Design a fixed bookcase shelf that carries 15 kg of books and sags no more than 3 mm. The case sides are 724 mm apart, with grooves 6 mm deep that will be cut to suit the shelf's thickness. Front to back, the shelf has from 6 to 231 mm behind the case front; a separate solid edging fills the first 6 mm. Behind it stands a 6 mm back panel that can be fastened to it. The bookcase has glazed doors, so the shelf is seen, and the room's air changes from dry to damp. We make 300 a year, on a router.

Sag sets the thickness. Treated as a beam resting on its ends, with 150 N spread over 724 mm and a modulus of 7,000 MPa, a 15 mm plywood board 225 mm deep bends about 1.7 mm when first loaded, which leaves some room for creep. A 12 mm board would bend about 3.3 and fail. Veneered plywood also stays the same width through the seasons, so it can be glued into the sides along its whole depth.

The board is 736 mm long, which fills both 6 mm grooves, and its plain front edge is left for the edging to cover. In the rear edge are two 2.1 mm pilot holes, 16 mm deep and 250 mm either side of the middle. Screws through the back panel go in there, and help to hold up the rear edge. The shelf is routed from sheet and varnished.

The model, in CadQuery:

```python
"""Shelf."""

import cadquery as cq

PANEL = 18
BACK = 6
LIPPING = 6
HOUSING = 6
BACK_SCREW_X = 250
PILOT_3 = 2.1
DEPTH = 400
BOARD_Y = DEPTH - BACK
CASE_W = 760
SHELF_T = 15
DOOR_Y = 144
DOOR_GAP = 1
CASE_Y = DOOR_Y + PANEL + DOOR_GAP
CASE_INNER, CASE_D = CASE_W / 2 - PANEL, BOARD_Y - CASE_Y

thick = SHELF_T

shelf = cq.Workplane("XY", origin=(0, LIPPING, 0)).box(
    2 * (CASE_INNER + HOUSING), CASE_D - LIPPING, thick, centered=(True, False, False)
)

back_pilots = (
    cq.Workplane("XZ", origin=(0, CASE_D, thick / 2))
    .pushPoints([(-BACK_SCREW_X, 0), (BACK_SCREW_X, 0)])
    .circle(PILOT_3 / 2)
    .extrude(16)
)

result = shelf.cut(back_pilots)
```
